A signal cable leaves a motor through a small cap on a flat face. The datum is the point midway between the cap's two screws: x runs toward the motor's rear, y across, heights outward from the face.

- Face: flat from x = −16 to +5 (the motor ends at +6.2) and y = −19 to +16, with an opening 8.4 × 13 (along x and y) centred at x = −1.5.
- Screws: M2.5 × 10 at y = ±11.3, into threads 3.8 mm deep.
- Gasket: 1.5 mm thick, to be squeezed to 1.2.
- Cable: 7 mm, fifteen cores, its axis 6.1 mm high. It carries a rubber bush with a neck 8.6 wide and 1.6 long, then a bead 9.9 wide and 1.2 long. A hexagonal ferrule, 8.4 across flats and 3 long, starts 1.7 mm behind the bead. Pull, push and twist must not reach the cores.
- Another cap fills x < −25, y = −15 to +12, and the cable must pass it.
- Room: 19 mm above the face.
- Indoors, dusty; 12,000 a year.

The cable can't run straight forward, where the other cap stands, so its nose points 130° from the rear direction, forward and to one side. By x = −25 the cable has passed to one side of that cap.

I mould the cap in flame-retardant PBT with 30 % glass. The cable lies in an arch that is open toward the gasket, so it is laid in from below with bush and ferrule already fitted, and the mould needs no side core. The arch is stepped. Its outer wall traps the bush's bead, two drafted ribs stop the ferrule both ways, with 0.15 mm to spare at each end by the gasket and 0.05 mm at the top, and flat walls beside the hexagon stop it turning.

The cap is 12 mm high with a 1.6 mm roof over the cores, which thins to 1.2 mm over the ferrule and 0.95 mm over the bead. Round each screw a post reaches down to the metal through the gasket, so tightening stops at 1.2 mm, a fifth of squeeze. The screws bear 7 mm up, which gives a 10 mm screw 3 mm of thread. A foot 1.8 mm thick spreads their force over the gasket.

The part in build123d (millimetres):

```python
"""Feedback cap."""

import functools
import math
from build123d import *

DRAFT = 1.2
CABLE_D = 7
GASKET_GAP = 1.2
CAP_WALL = 1.6
CAP_DRAFT = 3
CAP_SEAT_H = 3
CAP_RECESS_R = 2.7
CABLE_H = 6.1
FEEDBACK_SCREW_Y = 11.3
FEEDBACK_CAP_H = 12
FEEDBACK_SEAT_H = 7
FEEDBACK_OUTLINE = [(6.2, 11, 3), (-5, 11, 2.5), (-10.5, 5, 2.5), (-10.5, -4.5, 2.5), (-3.5, -10.6, 2.5), (6.2, -10.6, 3)]
FEEDBACK_FOOT = [(6.2, 11, 3), (1, 16.5, 3), (-4.5, 12.2, 3), (-10.5, 5, 2.5), (-10.5, -4.5, 2.5), (-1.5, -15, 3), (6.2, -13, 3)]
FEEDBACK_ROOM = [(4.1, 8.9, 1), (-8.6, -2.9, 1), (-2.8, -8.6, 1.5), (4.1, -8.6, 1)]
NOSE, NOSE_ANGLE, NOSE_R, CAP_POST_R = (-9.3, 8.9), 130, 5.8, 2.3
NECK_W = 8.4
BEAD_W = 9.7
BEAD_AT = 1.6
BEAD_END = 2.8
FERRULE_FLATS = 8.4
FERRULE_AT = 4.5
FERRULE_END = 7.5
FERRULE_PLAY = 0.1
CORES_W, ANCHOR_L = 6, 9


def polar(r, angle):
    return r * math.cos(math.radians(angle)), r * math.sin(math.radians(angle))


def lean(height, angle=DRAFT):
    return height * math.tan(math.radians(angle))


def outline(points, plane=Plane.XY):
    """A closed sketch through (x, y) or (x, y, corner radius)."""
    area = sum(a[0] * b[1] - b[0] * a[1] for a, b in zip(points, points[1:] + points[:1]))
    with BuildSketch(plane) as sketch:
        Polygon(*[p[:2] for p in (points if area > 0 else points[::-1])], align=None)
        for radius in sorted({p[2] for p in points if len(p) > 2}):
            corners = [p[:2] for p in points if p[2:] == (radius,)]
            fillet([v for v in sketch.vertices() if any(math.dist((v.X, v.Y), c) < 1e-4 for c in corners)], radius)
    return sketch.sketch


def level(z):
    return Plane.XY.offset(z)


def inset(points, by):
    """The outline moved inward; it runs counter-clockwise and has a radius at each corner."""
    moved = []
    for a, b, c in zip(points[-1:] + points, points, points[1:] + points[:1]):
        u, v = Vector(a[1] - b[1], b[0] - a[0]).normalized(), Vector(b[1] - c[1], c[0] - b[0]).normalized()
        step = (u + v) * (by / (1 + u.dot(v)))
        moved.append((b[0] + step.X, b[1] + step.Y, b[2] - by))
    return moved


def drafted(points, low, high):
    """The two sections of a moulded wall, to be lofted."""
    return [outline(points, level(low)), outline(inset(points, lean(high - low, CAP_DRAFT)), level(high))]


def screw_recesses(y, grow, z):
    with BuildSketch(level(z)) as sketch:
        with Locations((0, y + 4), (0, -y - 4)):
            SlotCenterToCenter(8, 2 * (CAP_RECESS_R + grow), rotation=90)
    return sketch.sketch


FEEDBACK_NOSE = Plane(origin=(*NOSE, CABLE_H), x_dir=(0, 0, 1), z_dir=(*polar(1, NOSE_ANGLE), 0))
RIM = GASKET_GAP - CABLE_H  # the cap's underside, seen from the lead's axis


def arch(wide, plane):
    """Round over the lead, with drafted legs down to the gasket."""
    r = wide / 2
    with BuildSketch(plane) as sketch:
        with BuildLine():
            ThreePointArc((0, r), (r, 0), (0, -r))
            Polyline((0, -r), (RIM, -r - lean(-RIM, 1)), (RIM, r + lean(-RIM, 1)), (0, r))
        make_face()
    return sketch.sketch


def gable(wide, plane):
    """Two flats and a corner of the ferrule's hexagon, with drafted legs down to the gasket."""
    r = wide / 2
    foot, eaves, ridge = r + lean(-RIM, 1), lean(r, 30), 2 * lean(r, 30)
    return outline([(RIM, -foot), (eaves, lean(eaves, 1) - r, 1.5), (ridge, 0, 1.5), (eaves, r - lean(eaves, 1), 1.5), (RIM, foot)], plane)


def bay(shape, wide, nose, start, end, draft=0.6):
    """That shape between two depths, with drafted ends."""
    with BuildPart() as part:
        extrude(shape(wide, nose.offset(1 - start)), amount=start - end - 2)
        with BuildSketch(Plane(origin=nose.from_local_coords((RIM, 0, -(start + end) / 2)), x_dir=nose.z_dir, z_dir=nose.x_dir)):
            Rectangle(end - start, 2 * wide)
        extrude(amount=2 * wide, taper=draft, mode=Mode.INTERSECT)
    return part.part


def anchorage(nose):
    """The room for bush, ferrule and cores. The cap's wall traps the bush's bead; the ferrule lies between two ribs, and its flats between two walls."""
    room = FERRULE_PLAY + 0.05
    with BuildPart() as way:
        extrude(arch(NECK_W, nose.offset(1)), amount=-BEAD_AT - 1.3)
        add(bay(arch, BEAD_W, nose, BEAD_AT - 0.05, BEAD_END + 0.05))
        extrude(arch(CABLE_D, nose.offset(-BEAD_AT - 0.3)), amount=BEAD_AT - FERRULE_AT)
        add(bay(gable, FERRULE_FLATS + 2 * FERRULE_PLAY, nose, FERRULE_AT - room, FERRULE_END + room))
        extrude(arch(CORES_W, nose.offset(-FERRULE_AT - 0.3)), amount=FERRULE_AT - ANCHOR_L - 1)
    return way.part


@functools.cache
def feedback_cap_room():
    with BuildPart() as room:
        loft(drafted(FEEDBACK_ROOM, GASKET_GAP, FEEDBACK_CAP_H - CAP_WALL), ruled=True)
        extrude(screw_recesses(FEEDBACK_SCREW_Y, CAP_WALL - 0.3, GASKET_GAP), amount=FEEDBACK_CAP_H, taper=-1, mode=Mode.SUBTRACT)
    return room.part


screws = [(0, FEEDBACK_SCREW_Y), (0, -FEEDBACK_SCREW_Y)]
with BuildPart() as cap:
    loft(drafted(FEEDBACK_OUTLINE, GASKET_GAP, FEEDBACK_CAP_H), ruled=True)
    fillet(cap.edges().group_by(Axis.Z)[-1], 1.2)
    extrude(outline(FEEDBACK_FOOT, level(GASKET_GAP)), amount=CAP_SEAT_H - GASKET_GAP)
    add(bay(arch, 2 * NOSE_R, FEEDBACK_NOSE, 0, FERRULE_END))
    with Locations([(x, y, CAP_SEAT_H) for x, y in screws]):
        Cone(CAP_RECESS_R + 0.3, CAP_RECESS_R + 0.2, FEEDBACK_SEAT_H - CAP_SEAT_H, align=(Align.CENTER, Align.CENTER, Align.MIN))
    extrude(screw_recesses(FEEDBACK_SCREW_Y, 0, FEEDBACK_SEAT_H), amount=FEEDBACK_CAP_H, taper=-1, mode=Mode.SUBTRACT)
    add(feedback_cap_room(), mode=Mode.SUBTRACT)
    add(anchorage(FEEDBACK_NOSE), mode=Mode.SUBTRACT)
    with Locations(screws):
        Cylinder(CAP_POST_R, GASKET_GAP, align=(Align.CENTER, Align.CENTER, Align.MIN))  # they limit the gasket's squeeze
        Hole(2.8 / 2)

result = cap.part
```
